In a screw driving head, one plate moves up and down and carries the driver's guide, its air cylinder and the floating nose.

Datum: the middle of the saddle's front face; x across, y up.
- Saddle: 36 x 40 mm face, with M4 threads at (±11, -14) and (±11, 5) and 4 mm dowels at (±11, -4.5).
- Driver's rail, in front: 12 mm wide, 170 mm long, M3 holes every 25 mm, its middle at y = -8. Its guide block, 27 mm wide, runs over the saddle's screws, 3 mm above the rail's seat.
- Cylinder block, in front: top at y = 119, M4 threads in its back at (±14, 113).
- Nose block, in front: 62 mm wide, bottom at y = -126, M4 threads in its back at (±22, -116.5).
- Rail and both blocks must share one upright line.
- Three clips for a 3 mm lead at x = 40, y = -2, 28 and 58.
- A motor stands 1.5 mm behind the datum face, from y = 92 up. The clipped lead hangs in a loop at x = 54.
- The bit pushes up with 70 N, 67 mm ahead of the datum.
- 200 a year.

Alignment comes first, so everything on the front is located by one feature: a groove 12.2 mm wide and 1.5 mm deep, milled down the full length in one clamping. The rail is pushed against its left wall, and the two blocks can key into the same groove.

The plate is 6061-T6, 8 mm thick, milled and anodised. The bit's 70 N acts 63 mm from its mid-plane, 4.4 N m. Even if the whole 62 mm width were only 6.5 mm thick, as in the groove, that would be 10 MPa.

- It is 245 mm tall, from the nose block's bottom to the cylinder block's top.
- It is 62 mm wide, and 92 mm only from y = -14 to 70, where the lead's clips need metal.
- The blocks are screwed from behind, with countersunk heads, because the motor passes 1.5 mm away.
- The saddle's screws are countersunk from the front, just outside the rail, because the guide block passes 1.5 mm over them. Two 4.05 mm holes slip over its dowels.

The part in FreeCAD (millimetres):

```python
"""Z slide. y is the height over the saddle's middle, z looks to the front."""

import FreeCAD as App
import Part
from FreeCAD import Vector

UP = Vector(0, 0, 1)
DOWN = Vector(0, 0, -1)
CLEAR = {3: 3.4, 4: 4.5, 5: 5.5, 6: 6.6, 8: 9}
SUNK_HEAD = 2.24  # a countersink's mouth over its screw's size, ISO 10642
PEG_SLIP = 4.05
SHOULDER = 1.5
GROOVE_ROOM = 0.2  # beside what lies between two edges and is located by one of them, or by something else
RAIL_W = 12
RAIL_PITCH = 25
BACK_W = 92
SHORT_RAIL = 170
Z_BLOCK_Z = 1378
SLIDE_SCREWS = (11, (-14, 5))
SLIDE_PEGS = sum(SLIDE_SCREWS[1]) / 2
SLIDE_T = 8
SLIDE_W = 62
SLIDE_Z = (1252, 1497)
SLIDE_WINGS = (1364, 1448)
LEAD_CLIPS_X = 40
LEAD_CLIPS_Z = (1376, 1406, 1436)
DRIVER_RAIL_Z = 1370
CYLINDER_MOUNT_T = 12
MOUNT_SCREWS = 14
FLOAT_H = 19
FLOAT_SCREWS = 22


def both(half, middle=0):
    return (middle - half, middle + half)


def grid(x, y, z):
    """Every point of these coordinates; each is a number or several."""
    xs, ys, zs = (v if isinstance(v, (tuple, list)) else (v,) for v in (x, y, z))
    return [Vector(a, b, c) for a in xs for b in ys for c in zs]


def block(x, y, z):
    return Part.makeBox(x[1] - x[0], y[1] - y[0], z[1] - z[0], Vector(x[0], y[0], z[0]))


def drill(shape, points, way, d, depth):
    """Holes from points on a face that looks along way."""
    return shape.cut([Part.makeCylinder(d / 2, depth, p, way * -1) for p in points])


def cone(shape, points, way, d, depth):
    return shape.cut([Part.makeCone(d / 2, d / 2 - depth, depth, p, way * -1) for p in points])


def countersink(shape, points, way, size, depth):
    shape = drill(shape, points, way, CLEAR[size], depth)
    return cone(shape, points, way, SUNK_HEAD * size, 0.62 * size)


def prism(corners, amount, radius):
    """An outline on the XY plane, extruded upwards, with its corners rounded."""
    points = [Vector(a, b, 0) for a, b in corners]
    solid = Part.Face(Part.makePolygon(points + points[:1])).extrude(UP * amount)
    uprights = [e for e in solid.Edges if e.BoundBox.ZLength > amount / 2]
    return solid.makeFillet(radius, uprights)


def mirrored(half):
    return half + [(-a, b) for a, b in reversed(half)]


def rail_holes(length):
    count = int(length // RAIL_PITCH) + 1
    return [(k - (count - 1) / 2) * RAIL_PITCH for k in range(count)]


def guide_groove(width):
    """The walls of a groove for a rail or a block, which is pushed against the left one as it is screwed down."""
    return (-width / 2, width / 2 + GROOVE_ROOM)


def slide_rear_screws():
    return grid(both(FLOAT_SCREWS), SLIDE_Z[0] + FLOAT_H / 2 - Z_BLOCK_Z, 0) + grid(both(MOUNT_SCREWS), SLIDE_Z[1] - CYLINDER_MOUNT_T / 2 - Z_BLOCK_Z, 0)


t, half, wing = SLIDE_T, SLIDE_W / 2, BACK_W / 2
bottom, top, low, high = (z - Z_BLOCK_Z for z in (*SLIDE_Z, *SLIDE_WINGS))
part = prism(mirrored([(half, top), (half, high), (wing, high), (wing, low), (half, low), (half, bottom)]), t, radius=4.5)
part = part.cut(block(guide_groove(RAIL_W), (bottom, top), (t - SHOULDER, t)))
part = countersink(part, grid(both(SLIDE_SCREWS[0]), SLIDE_SCREWS[1], t), UP, 4, t)
part = drill(part, grid(both(SLIDE_SCREWS[0]), SLIDE_PEGS, t), UP, PEG_SLIP, t)
part = countersink(part, slide_rear_screws(), DOWN, 4, t)
part = drill(part, grid(0, [DRIVER_RAIL_Z - Z_BLOCK_Z + z for z in rail_holes(SHORT_RAIL)], t), UP, 3, t)
part = drill(part, grid(LEAD_CLIPS_X, [z - Z_BLOCK_Z for z in LEAD_CLIPS_Z], t), UP, 4, t)

result = part
Part.show(result)
```
